All power, signals and air enter a robot through the back of its connector box. We need the panel that closes the box and holds the sockets. Positions are from the middle of the box's opening, x across and y up.

- Opening: 356 × 106 mm. The face round it is about 398 × 148.
- Threads in the face: M5 at (±189, ±64), (±189, 0) and (±63, ±64).
- A rubber gasket, 0.8 mm when squeezed, lies between.
- It holds two size 24 B sockets: flange 140 × 44, body 111 × 34, four M4 screws on 130 × 32. One of them carries 400 V.
- It holds two air unions with an M16 × 1.5 thread 14 mm long, each with a lock nut 5 thick and 22 across flats.
- Plugs are pushed in and pulled out by hand; coolant splashes on it.
- Make 400 a year.

Two sockets side by side take 280 of the 356 mm, so they sit at x = ±76 with 12 mm between their flanges. They are raised to y = 14, which leaves room below for the air unions at (±22, −34) and for a spanner on their nuts.

The plate is 396 × 146 × 6 mm, laser-cut from S235 and painted. Six millimetres does three things. It gives the sockets' M4 threads one and a half diameters, so the sockets need no loose nuts inside the box. It bridges the 126 mm between screws along the long edges without losing the gasket. And with a 5 mm nut it uses 11 of the union's 14 mm of thread.

The socket cut-outs are 112 × 35, half a millimetre clear all round. The eight M4 holes are drilled and tapped in a jig after cutting.

The plate has an earth of its own. It holds a 400 V socket and is touched with wet hands, but paint and gasket part it from the box, and screws that bear on paint are no sure path. So an M6 × 16 stud is welded to its back at (0, 14) once the M4 holes are tapped. The sockets' bodies leave 41 mm there, room for a ring terminal, a toothed washer and a nut. The stud and the metal round its foot are kept free of paint. The wiring's designer is asked for a wire from it to the power socket's earth pole, as thick as that socket's thickest phase wire. Both its ends are on the plate, so it stays joined when the plate is taken off.

The part in build123d (millimetres):

```python
"""Connector plate."""

import math
from typing import NamedTuple
from build123d import *

X, Y, Z = Vector(1, 0, 0), Vector(0, 1, 0), Vector(0, 0, 1)
PITCH = {3: 0.5, 4: 0.7, 5: 0.8, 6: 1.0, 8: 1.25, 10: 1.5, 12: 1.75, 16: 2.0}
FINE_PITCH = {10: 1.0, 16: 1.5, 20: 1.5}  # plugs, unions and round sockets
CLEARANCE = {3: 3.4, 4: 4.5, 5: 5.5, 6: 6.6, 8: 9, 10: 11, 12: 13.5, 16: 18}


def polar(radius, angle):
    return radius * math.cos(math.radians(angle)), radius * math.sin(math.radians(angle))


def ring(count, circle, phase=0.0):
    return [polar(circle / 2, phase + 360 * k / count) for k in range(count)]


def corners(width, height, at=(0, 0)):
    return [(at[0] + u * width / 2, at[1] + v * height / 2) for u, v in ((-1, -1), (1, -1), (1, 1), (-1, 1))]


def facing(normal, origin=(0, 0, 0)):
    return Plane(origin, x_dir=Y if abs(normal.X) > 0.99 else X, z_dir=normal)


class Holes(NamedTuple):
    """Holes that go into the plane `at`, whose z points out of the metal. kind: drilled, reamed or tapped; sink: a counterbore's diameter and depth; beyond: how far the drill goes on under a thread."""
    at: Plane
    points: list
    d: float
    depth: float
    kind: str = "drilled"
    through: bool = False
    sink: tuple = ()
    beyond: float = None
    fine: bool = False

    @property
    def pitch(self):
        return (FINE_PITCH if self.fine else PITCH).get(self.d, 0)

    @property
    def drill(self):
        return {"drilled": self.d, "reamed": round(self.d - 0.2, 1)}.get(self.kind) or round(self.d - self.pitch + 0.01, 1)

    @property
    def drilled(self):
        usual = 0 if self.through else {"drilled": 0, "reamed": 1}.get(self.kind, 3 * self.pitch)
        return self.depth + (usual if self.beyond is None else self.beyond)


PANEL_AT = facing(X, (335, 0, 102))
PANEL = (396, 146, 6)
PANEL_THREADS = Holes(PANEL_AT, [*corners(378, 128), *ring(2, 378), *corners(126, 128)], 5, 10, "tapped")
SOCKET_BODY = (111, 34, 22)
SOCKET_POINTS = [(-76, 14), (76, 14)]
SOCKET_SCREWS = corners(130, 32)
AIR_INLETS = [(-22, -34), (22, -34)]
EARTH_STUD, EARTH_POINT = (6, 16), (0, 14)  # welded to the back and kept free of paint: diameter and length; its place
PORT_THREAD = 16
SOCKET_THREADS = Holes(facing(Z, Z * PANEL[2]), [(x + u, y + v) for x, y in SOCKET_POINTS for u, v in SOCKET_SCREWS], 4, PANEL[2], "tapped", True)


def revolved(points, at=Plane.XY, radius=0, angle=360):
    """A solid about the z of `at`, from (r, z) points; corners off the axis are rounded."""
    with BuildPart() as part:
        with BuildSketch(Plane.XZ) as section:
            Polygon(*points, align=None)
            if radius:
                fillet([v for v in section.vertices() if v.X > 1e-6], radius)
        revolve(axis=Axis.Z, revolution_arc=angle)
    return at.location * part.part


def drill(*patterns):
    cutters = []
    for holes in patterns:
        over = 1 if holes.through else 0
        steps = [(holes.d, holes.depth + over), (holes.drill, holes.drilled + over)]
        if holes.sink:
            steps = [holes.sink, *steps]
        points, depth = [(0, 1)], -1
        for diameter, to in steps:
            if to > depth:
                points += [(diameter / 2, -depth), (diameter / 2, -to)]
                depth = to
        point = 0.3 * holes.drill * (holes.fine and not holes.through)  # a blind hole with a fine thread ends in the drill's point
        cutter = revolved([*points, (0, -depth - point)])
        cutters += [holes.at.location * Pos(*place) * cutter for place in holes.points]
    add(cutters, mode=Mode.SUBTRACT)


def round_holes(points, diameter):
    with Locations(*points):
        Circle(diameter / 2, mode=Mode.SUBTRACT)


with BuildPart() as part:
    with BuildSketch():
        RectangleRounded(PANEL[0], PANEL[1], 8)
        with Locations(*SOCKET_POINTS):
            RectangleRounded(SOCKET_BODY[0] + 1, SOCKET_BODY[1] + 1, 2, mode=Mode.SUBTRACT)
        round_holes(PANEL_THREADS.points, CLEARANCE[5])
        round_holes(AIR_INLETS, PORT_THREAD + 0.5)
    extrude(amount=PANEL[2])
    drill(SOCKET_THREADS)
    with BuildSketch():
        with Locations(EARTH_POINT):
            Circle(EARTH_STUD[0] / 2)
    extrude(amount=-EARTH_STUD[1])

result = part.part
```
